On a robot's right flank, the plastic front and rear shells meet and need something firm to be screwed to. Use x right, y forward, z up from the floor. The shells' inner face is flat here at x = 237. Their M4 screws enter at (y, z) = (41, 230) and (41, 150) for the front shell, and (15, 230) and (15, 62) for the rear one.

The base plate's top is at z = 29, with M5 studs at x = 225, y = −30 and 40. The equipment deck's underside is at z = 190; two M4 screws come down through it at x = 225, y = 15 and −11. Just above the deck a twin sonar looks outward through two 16 mm eyes at z = 210, y = 15 and −11, and nothing may cover them. The deck's edge is at x = 232, and below the deck a drive wheel reaches out to x = 215. Higher up, at z = 258 to 260, the lidar slit's sheet floor ends at x = 236, 1 mm inside the shells.

Someone may push the dead robot by its shell with 100 N. The need is 300 a year, indoors.

Four shell screws, two studs and two deck screws can all be reached by one folded strip. It is laser cut from 2 mm mild steel, folded and powder coated. The web lies against the shells at x = 237. A foot folds inward on the base plate, and a tab folds inward under the deck. Both end at x = 217, 2 mm clear of the wheel.

The sonar decides the outline. Only a strip from y = 27 to 52 runs up to z = 240, 3 mm clear of the deck's edge. From its top an arm reaches back to y = 5 to catch the rear shell's upper screw. The notch under the arm leaves 3 mm above the nearer eye and 4 mm beside it. A 4 mm gap separates the tab from the tall strip, so the tab folds without tearing it.

The hardest push is 100 N inward at the upper screws, 48 mm above the tall strip's root at z = 182. Alone, the strip's 25 × 2 mm section (16.7 mm³) would see 4800 N mm, or 288 MPa, and the steel yields at 235. But that push would move the shells' top edge 2 mm, and the slit's floor stops it after 1 mm. The floor then takes about 19 N, 77 mm above the root, which leaves some 3340 N mm, or 200 MPa. So the strip holds, but only with the slit's floor in place.

Captive M4 nuts are pressed into 5.4 mm holes in web and tab, because nobody can hold a nut behind a closed shell. The foot has 5.5 mm holes for its studs.

The part in build123d (millimetres):

```python
"""Right side upright. Takes the shells' screws; the sonar looks out through its notch."""

import math
from build123d import *

WIDTH = 480
WALL = 3  # ABS sheet
SEAM_Y = 28
FRONT_SHELL_SCREWS = [(41, 230), (41, 150)]  # y, z
REAR_SHELL_SCREWS = [(15, 230), (15, 62)]
EYE_PITCH = 26
EYE_Y = 2
THIN = 2
BASE_Z = 25
BASE_T = 4
DECK_Z = 190
SIDE_Y0, SIDE_TAB_Y, SIDE_Y1, SIDE_TOP, SIDE_HOLE_X, SIDE_FOOT_X, SIDE_FOOT_HOLES = -40, -20, 52, 240, 225, 217, (-30, 40)
BASE_TOP = BASE_Z + BASE_T
CLEAR = {3: 3.4, 4: 4.5, 5: 5.5, 6: 6.6, 10: 10.5}
CLINCH = {3: (4.2, 6.3, 1.5), 4: (5.4, 7.9, 2), 5: (6.4, 8.7, 2), 6: (8.7, 11, 4)}  # shank and hole, body, height
UP = (0, 0, 1)
FRONT = (0, 1, 0)
CUT = Mode.SUBTRACT


def holes(points, d, plane=Plane.XY):
    with BuildSketch(plane) as sketch:
        with Locations(*points):
            Circle(d / 2)
    return sketch.sketch


def folded(plane, points, t):
    """A sheet folded along the middle line through points; the inside radius is one thickness."""
    line = [Vector(p) for p in points]
    normals = [Vector(UP).cross(b - a).normalized() * t / 2 for a, b in zip(line, line[1:])]
    shifts = [normals[0], *((a + b) / (1 + a.dot(b) / a.dot(a)) for a, b in zip(normals, normals[1:])), normals[-1]]
    with BuildSketch(plane) as sketch:
        with BuildLine():
            Polyline(*(p + s for p, s in zip(line, shifts)), *(p - s for p, s in zip(line[::-1], shifts[::-1])), close=True)
        make_face()
        for k in range(1, len(line) - 1):
            inward = shifts[k] * math.copysign(1, normals[k - 1].cross(normals[k]).Z)
            for corner, radius in ((line[k] + inward, t), (line[k] - inward, 2 * t)):
                fillet(sketch.vertices().sort_by_distance(corner)[0], radius)
    return sketch.sketch


SIDE_FEET = [(k * SIDE_HOLE_X, y) for k in (1, -1) for y in SIDE_FOOT_HOLES]
EYES_Y = (EYE_Y + EYE_PITCH / 2, EYE_Y - EYE_PITCH / 2)
SIDE_TABS = [(k * SIDE_HOLE_X, y) for k in (1, -1) for y in EYES_Y]

web, foot, tab = WIDTH / 2 - WALL - THIN / 2, BASE_TOP + THIN / 2, DECK_Z - THIN / 2
finger, relief = SEAM_Y - 1, 4
with BuildPart() as part:
    angle = [(SIDE_FOOT_X, foot), (web, foot)]
    extrude(folded(Plane.XZ.offset(-SIDE_Y0), [*angle, (web, tab - 7)], THIN), finger - SIDE_Y0, dir=FRONT)
    extrude(folded(Plane.XZ.offset(-SIDE_TAB_Y), [(web, tab - 7), (web, tab), (SIDE_FOOT_X, tab)], THIN), finger - relief - SIDE_TAB_Y, dir=FRONT)
    extrude(folded(Plane.XZ.offset(-finger), [*angle, (web, SIDE_TOP)], THIN), SIDE_Y1 - finger, dir=FRONT)
    with Locations((web, finger, SIDE_TOP)):
        Box(THIN, 22, 19, align=(Align.CENTER, Align.MAX, Align.MAX))
    extrude(holes(FRONT_SHELL_SCREWS + REAR_SHELL_SCREWS, CLINCH[4][0], Plane.YZ), WIDTH, mode=CUT)
    extrude(holes(SIDE_FEET[:2], CLEAR[5], Plane.XY.offset(BASE_TOP)), THIN, mode=CUT)
    extrude(holes(SIDE_TABS[:2], CLINCH[4][0], Plane.XY.offset(DECK_Z)), -THIN, mode=CUT)

result = part.part
```
